Each wheel axle of our seafloor rover turns in two plain bearings, open to the sea. Please design that bearing; one type must serve all places.

- Axle: stainless bright bar, 12 mm h9.
- Seat: reamed 15 mm bore in anodised aluminium, with a 0.5 mm lead-in. The thinnest housing is 10 mm deep.
- Neighbour: a steel collar 20 mm across, pinned to the axle, faces the housing at 3.5 mm. The bearing must take its side thrust and keep it off the aluminium.

The worst radial load is about 400 N, with the chain at its peak and the wheel pushing against a ledge. Speed is 25 rpm. Expect salt water, fine sand and no grease. Running play should be about 0.1 mm. Quantity: 240 a year.

Sea water is the only lubricant, so the bush is acetal. It runs wet on stainless steel, swells little and sets up no galvanic cell with the aluminium, as bronze would.

It is turned from rod with a flange 18 mm across and 3 mm thick. The flange takes the collar's thrust and leaves 0.5 mm of the 3.5 mm gap free. The body is 10 mm long, the depth of the thinnest housing.

The outside is 15.08 mm, a press of 0.08 mm. Pressing closes the bore by about as much, so it is made 12.18 mm to finish near 0.1 mm of play.

The flange lies outside the seat, so its bore stays wider and the axle bears on the 10 mm body alone: 400 N gives 400 / (12 × 10) = 3.3 MPa. Sliding speed is only 0.016 m/s, so heat is no concern. A 0.5 mm chamfer starts the press, and 0.3 mm chamfers ease the axle in.

The model, in build123d:

```python
"""Bush."""

from build123d import *

LEAD_IN = 0.5
AXLE_D = 12
BUSH_D, BUSH_L, BUSH_FLANGE_D, BUSH_FLANGE, BUSH_PLAY, BUSH_PRESS = 15, 10, 18, 3, 0.18, 0.08


def outline(*corners):
    """A closed sketch through (u, v) corners. A third number rounds that corner, or chamfers it if it is negative."""
    with BuildSketch() as sketch:
        with BuildLine():
            Polyline(*[c[:2] for c in corners], close=True)
        make_face()
        for u, v, size in (c for c in corners if len(c) > 2):
            corner = sketch.vertices().sort_by_distance((u, v, 0))[0]
            fillet(corner, size) if size > 0 else chamfer(corner, -size)
    return sketch.sketch


def section(*rows):
    """Half the section of a turned piece, through (diameter, z) rows, for revolving about z."""
    return Plane.XZ * outline(*[(d / 2, *rest) for d, *rest in rows])


with BuildPart() as part:
    bore, seat = AXLE_D + BUSH_PLAY, BUSH_D + BUSH_PRESS
    revolve(section((bore, -BUSH_FLANGE, -0.3), (BUSH_FLANGE_D, -BUSH_FLANGE), (BUSH_FLANGE_D, 0), (seat, 0), (seat, BUSH_L, -LEAD_IN), (bore, BUSH_L, -0.3)), Axis.Z)

result = part.part
```
